- Closes the rear of a servo motor, carries the rear shaft bearing and is the base for a separate encoder.
- Datum: the face that meets the frame, z to the rear.
- Frame: 130 mm square, each corner cut back to 42 mm from both centre lines to clear the mounting bolts; 122 H6 register, 5.5 mm deep; four M5 bolts on a 134 mm circle at 30° and every 90°.
- Bearing 47 × 14 mm, front face at z = −16.5. It must slide, with a wave washer 2 mm high and 150 N behind it.
- A 23 mm coupling turns through the middle.
- Encoder: seat at z = 3.5, flange 70.5 mm, spigot 51.97 × 1.2 mm, three M3 on a 64 mm circle at 60°, 180° and 300°, a 3 mm dowel at 270° on that circle.
- Cover: gasket face at z = 4, four M4 on an 88 mm circle at 45°. Its foot is 82 mm square within a 101 mm circle, with a neck 47 mm wide that runs out to 58.2 mm from the axis at 0°. Its 7.5 mm stops reach 1 mm below that face.
- The winding reaches z = −12 outside 40 mm radius, its leads z = −8.7, and its link wires and their posts z = −6 between 50 and 56 mm radius.
- Radial load 1310 N. IP65. Yearly need: 20,000.

With a bearing hub, a spigot and eight bosses on one thin plate, this is work for a pressure die: A380, turned on both sides. The rim is only 2.5 mm thick. Metal stands deeper only where something seats or screws in.

The hub is 54 mm across at its end and reaches forward inside the end turns. Its 47.02 mm seat is 16 mm deep: 14 for the bearing and 2 for the washer. A 2.5 mm web behind the washer separates it from the encoder's 52 mm register, and a 38 mm hole lets the coupling through.

Bosses 8 mm deep give the M4 and M3 screws blind threads, so they need no seals. They end at z = −8, short of the winding and its leads. The cover's stops drop into 7.75 mm seats, which place the cover before its screws go in. Round the spigot, a groove of 119.7 mm leaves a 1.5 mm O-ring 1.15 mm of room.

The model, in build123d:

```python
"""Rear plate."""

from functools import cache
from math import cos, radians, sin, tan
from build123d import *

STOCK = 0.5
CAST_R = 1
DRAFT = 1.5
CORE_DRAFT = 3
LEAD_IN, MOUTH = 0.5, 0.3  # chamfers of large fits and of small ones
DRILL_POINT = 140
PITCH = {2: 0.4, 2.5: 0.45, 3: 0.5, 4: 0.7, 5: 0.8, 8: 1.25}
CLEARANCE = {2: 2.2, 2.5: 2.7, 3: 3.4, 4: 4.5, 5: 5.5}
SIDE = 130
CORNER_R = 4
NOTCH, NOTCH_R, LUG_R = 42, 13, 1.5  # the hollow corners that clear the mounting bolts
SKIRT = 15
SEAM = 1
EDGE_R = 1
TIE_CIRCLE = 134
TIE_ANGLE = 30
TIE_M = 5
LAND_D, TIE_PAD_D = 128, 11  # the raised faces that the frame seats on
REGISTER_D = 122
SPIGOT_D, SPIGOT_BORE, SPIGOT_L = REGISTER_D, 114, 5  # h6 in H6
O_GROOVE_D, O_GROOVE_W, O_GROOVE_FROM = 119.7, 2, 1.5
FRAME_AT, FRAME_L = SKIRT + SEAM, 61
TOP_GROOVES, TOP_GROOVE_W = (21, 27), 2.5
SIDE_GROOVES, SIDE_GROOVE_W = (24.5, 30.5, 36.5), 2
GROOVE_DEPTH, GROOVE_R = 2, 0.4
PLATE_AT, PLATE_T = FRAME_AT + FRAME_L, 4
PAD_H, PAD_MARGIN = 0.5, 0.5  # the turned pad under the cover stands proud of the cast back
REAR_BEARING, REAR_BEARING_AT = (20, 28.6, 47, 14), 60.5  # 6204
REAR_SEAT_D, REAR_HUB_D, REAR_HOLE_D = 47.02, 54, 38
WAVE_ROOM = 2
WAVE_AT = REAR_BEARING_AT + REAR_BEARING[3]
ENCODER_SEAT_D, ENCODER_SEAT_DEPTH = 72, 0.5
PLATE_BACK = PLATE_AT + PLATE_T
ENCODER_AT = PLATE_BACK - ENCODER_SEAT_DEPTH
ENCODER_REGISTER_D, ENCODER_REGISTER_DEPTH = 52, 1.5
ENCODER_CIRCLE, ENCODER_ANGLE, ENCODER_M = 64, 60, 3
DOWEL_ANGLE = 270
DOWEL_SEAT_D = 2.98
COVER_CIRCLE, COVER_M = 88, 4
STOP_SEAT_D, STOP_SEAT_DEPTH = 7.75, 1  # the cover's stops find their place in these
PLATE_BOSS_D, PLATE_BOSS_H = 7, 8
FOOT_SIDE = 82
FOOT_D = 101
NECK_W = 41
NECK_LIP = 3
SHELL_FLANGE_T = 3
SHELL_FRONT = 19.5
SHELL_GASKET_SQUEEZED = 0.8
SIGNAL_FACE = 81.5
NECK_FACE = SIGNAL_FACE - SHELL_FRONT - SHELL_FLANGE_T - SHELL_GASKET_SQUEEZED
COVER_THREAD = (7.6, 9)
ENCODER_THREAD = (6, 7)


def polar(r, angle):
    return r * cos(radians(angle)), r * sin(radians(angle))


def ring(diameter, count, first=0):
    """Points evenly spaced on a circle."""
    return [polar(diameter / 2, first + 360 * k / count) for k in range(count)]


def lean(height, angle=DRAFT):
    return height * tan(radians(angle))


def outline(corners, plane=Plane.XY):
    """A closed sketch through corners (x, y) or (x, y, radius)."""
    with BuildSketch(plane) as shape:
        with BuildLine():
            Polyline([c[:2] for c in corners], close=True)
        make_face()
        for radius in sorted({c[2] for c in corners if len(c) > 2}):
            spots = [Vector(c[:2]) for c in corners if c[2:] == (radius,)]
            fillet([v for v in shape.vertices() if any((Vector(v) - s).length < 1e-4 for s in spots)], radius)
    return shape.sketch


def section(corners):
    """A half section (radius, z), to be revolved about z."""
    return outline(corners, Plane.XZ)


def inside_corners(part, within):
    """The sharp inside corners of a part that lie within this radius of its axis."""
    faces, corners = {}, ShapeList()
    for face in part.faces():
        for edge in face.edges():
            faces.setdefault(edge, []).append(face)
    for edge, pair in faces.items():
        middle = edge @ 0.5
        if Vector(middle.X, middle.Y).length < within:
            first, second = (face.normal_at(middle) for face in (pair[0], pair[-1]))
            onward = second - first * second.dot(first)
            if onward.length > 0.3 and pair[0].distance_to(middle + onward.normalized() * 0.05) < 0.01:
                corners.append(edge)
    return corners


def blind_thread(d, thread, drilled):
    """The room of a tapped hole that goes down from z = 0 and ends in the drill's point."""
    core = (d - PITCH[d]) / 2
    with BuildPart() as hole:
        revolve(section([(0, 0), (d / 2, 0), (d / 2, -thread), (core, -thread), (core, -drilled), (0, -drilled - core / tan(radians(DRILL_POINT / 2)))]))
    return hole.part


TIE_HOLES = ring(TIE_CIRCLE, 4, TIE_ANGLE)
COVER_HOLES = ring(COVER_CIRCLE, 4, 45)
ENCODER_HOLES = ring(ENCODER_CIRCLE, 3, ENCODER_ANGLE)
DOWEL = polar(ENCODER_CIRCLE / 2, DOWEL_ANGLE)


def housing_corners(grooved=False):
    """The square with hollow corners that skirt, frame and rear plate share; the frame has grooves too."""
    half, corners = SIDE / 2, []
    for quarter in range(4):
        centres, width = (TOP_GROOVES, TOP_GROOVE_W) if quarter % 2 else (SIDE_GROOVES, SIDE_GROOVE_W)
        side = [(half, -NOTCH, LUG_R)]
        for centre in sorted([*centres, *(-c for c in centres)]) if grooved else ():
            a, b, floor = centre - width / 2, centre + width / 2, half - GROOVE_DEPTH
            side += [(half, a, GROOVE_R), (floor, a, GROOVE_R), (floor, b, GROOVE_R), (half, b, GROOVE_R)]
        side += [(half, NOTCH, LUG_R), (NOTCH, NOTCH, NOTCH_R)]
        for _ in range(quarter):
            side = [(-y, x, r) for x, y, r in side]
        corners += side
    return corners


def land(plane):
    """The ring and the four bolt pads on which a bracket meets the frame."""
    with BuildSketch(plane) as shape:
        Circle(LAND_D / 2)
        with Locations(TIE_HOLES):
            Circle(TIE_PAD_D / 2)
    return shape.sketch


def spigot_contour(seat, way):
    """From the tip of a bracket's spigot to the rim of its land; way is +1 if it points to the rear."""
    r, tip = SPIGOT_D / 2, seat + way * SPIGOT_L
    return [(SPIGOT_BORE / 2 - 1, tip), (r - LEAD_IN, tip), (r, tip - way * LEAD_IN), (r, seat), (TIE_CIRCLE / 2 + TIE_PAD_D / 2 + 1, seat)]


def spigot_cut(seat, way):
    """What is turned off round a spigot, with the O-ring's groove."""
    contour = spigot_contour(seat, way)
    a, b, r = seat + way * O_GROOVE_FROM, seat + way * (O_GROOVE_FROM + O_GROOVE_W), SPIGOT_D / 2
    clear = seat + way * (SPIGOT_L + 2)
    groove = [(r, b), (O_GROOVE_D / 2, b), (O_GROOVE_D / 2, a), (r, a)]
    return section([*contour[:3], *groove, *contour[3:], (contour[-1][0], clear), (contour[0][0], clear)])


REAR_HUB_END, WAVE_SEAT, ENCODER_FACE = REAR_BEARING_AT - PLATE_AT, WAVE_AT + WAVE_ROOM - PLATE_AT, ENCODER_AT - PLATE_AT
REAR_SEAT = [(REAR_HUB_D / 2 + 1, REAR_HUB_END), (REAR_SEAT_D / 2 + LEAD_IN, REAR_HUB_END), (REAR_SEAT_D / 2, REAR_HUB_END + LEAD_IN),
             (REAR_SEAT_D / 2, WAVE_SEAT), (REAR_HOLE_D / 2, WAVE_SEAT)]
ENCODER_SEAT = [(ENCODER_SEAT_D / 2 + ENCODER_SEAT_DEPTH, PLATE_T), (ENCODER_SEAT_D / 2, ENCODER_FACE), (ENCODER_REGISTER_D / 2 + 0.3, ENCODER_FACE),
                (ENCODER_REGISTER_D / 2, ENCODER_FACE - 0.3), (ENCODER_REGISTER_D / 2, ENCODER_FACE - ENCODER_REGISTER_DEPTH),
                (REAR_HOLE_D / 2, ENCODER_FACE - ENCODER_REGISTER_DEPTH), (REAR_HOLE_D / 2, WAVE_SEAT)]


@cache
def rear_plate_casting():
    """A thin plate with spigot, bearing hub and bosses, and a pad on its back; the die parts at the rim's front edge."""
    tip, hub_end, boss = -SPIGOT_L - STOCK, REAR_HUB_END, PLATE_BOSS_D + 2 * lean(PLATE_BOSS_H, CORE_DRAFT)
    with BuildPart() as casting:
        extrude(outline(housing_corners(), Plane.XY.offset(SEAM)), amount=PLATE_T - PAD_H - SEAM, dir=(0, 0, 1), taper=CORE_DRAFT)
        fillet(casting.edges().group_by(Axis.Z)[-1], EDGE_R)
        extrude(land(Plane.XY.offset(SEAM)), amount=-SEAM - STOCK)
        outer, inner, hub = SPIGOT_D / 2 + STOCK, SPIGOT_BORE / 2, REAR_HUB_D / 2
        revolve(section([(0, 0), (outer + lean(SPIGOT_L), 0), (outer, tip), (0, tip)]))
        revolve(section([(0, tip), (inner, tip), (inner - lean(-tip, CORE_DRAFT), 0, 1.5), (0, 0)]), mode=Mode.SUBTRACT)
        root = hub + lean(-hub_end)
        revolve(section([(0, SEAM), (root + 2, SEAM), (root + 2, 0), (root, 0, 1.5), (hub, hub_end), (0, hub_end)]))
        with BuildSketch():
            with Locations(COVER_HOLES):
                Circle(boss / 2)
            with PolarLocations(ENCODER_CIRCLE / 2 - boss / 2, 3, ENCODER_ANGLE):
                SlotCenterToCenter(boss, boss - 1)
            with PolarLocations(ENCODER_CIRCLE / 2 - boss / 2, 1, DOWEL_ANGLE):
                SlotCenterToCenter(boss, boss - 1)
        extrude(amount=-PLATE_BOSS_H, taper=CORE_DRAFT)
        fillet(inside_corners(casting.part, outer + 1), CAST_R)
        extrude(Plane.XY.offset(PLATE_T - PAD_H) * foot_outline(PAD_MARGIN), amount=PAD_H + STOCK, taper=CORE_DRAFT)
        seat, hole, floor = REAR_SEAT_D / 2 - STOCK, REAR_HOLE_D / 2 - STOCK, WAVE_SEAT - STOCK
        revolve(section([(0, hub_end), (seat + lean(floor - hub_end) / 2, hub_end), (seat - lean(floor - hub_end) / 2, floor, 0.8), (hole, floor),
                         (hole - lean(SEAM - floor, CORE_DRAFT), SEAM), (hole, PLATE_T + STOCK), (0, PLATE_T + STOCK)]), mode=Mode.SUBTRACT)
    return casting.part


def foot_outline(margin=0):
    side, end, w = FOOT_SIDE + 2 * margin, NECK_FACE + margin, NECK_W / 2 + NECK_LIP + margin
    with BuildSketch() as shape:
        Rectangle(side, side)
        Circle(FOOT_D / 2 + margin, mode=Mode.INTERSECT)
        fillet(shape.vertices(), CORNER_R)
        Rectangle(end, 2 * w, align=(Align.MIN, Align.CENTER))
        fillet(shape.vertices().filter_by_position(Axis.X, side / 2, end).filter_by_position(Axis.Y, -w, w), NECK_LIP / 2)
    return shape.sketch


with BuildPart() as plate:
    add(rear_plate_casting())
    split(bisect_by=Plane.XY.offset(PLATE_T), keep=Keep.BOTTOM)
    front = REAR_HUB_END - 1
    revolve(section([(0, front), (REAR_SEAT[0][0], front), *REAR_SEAT, *ENCODER_SEAT[-2::-1], (0, PLATE_T)]), mode=Mode.SUBTRACT)
    revolve(spigot_cut(0, -1), mode=Mode.SUBTRACT)
    with Locations(TIE_HOLES):
        Hole(CLEARANCE[TIE_M] / 2)
    with Locations([(x, y, PLATE_T) for x, y in COVER_HOLES]):
        Hole(STOP_SEAT_D / 2, STOP_SEAT_DEPTH)
    chamfer(plate.edges(Select.LAST).filter_by(GeomType.CIRCLE).group_by(Axis.Z)[-1], MOUTH)
    with Locations([(x, y, PLATE_T - STOP_SEAT_DEPTH) for x, y in COVER_HOLES]):
        add(blind_thread(COVER_M, *COVER_THREAD), mode=Mode.SUBTRACT)
    with Locations((*DOWEL, ENCODER_FACE)):
        CounterSinkHole(DOWEL_SEAT_D / 2, DOWEL_SEAT_D / 2 + MOUTH, ENCODER_FACE + PLATE_BOSS_H, 90)
    with Locations([(x, y, ENCODER_FACE) for x, y in ENCODER_HOLES]):
        add(blind_thread(ENCODER_M, *ENCODER_THREAD), mode=Mode.SUBTRACT)

result = plate.part
```
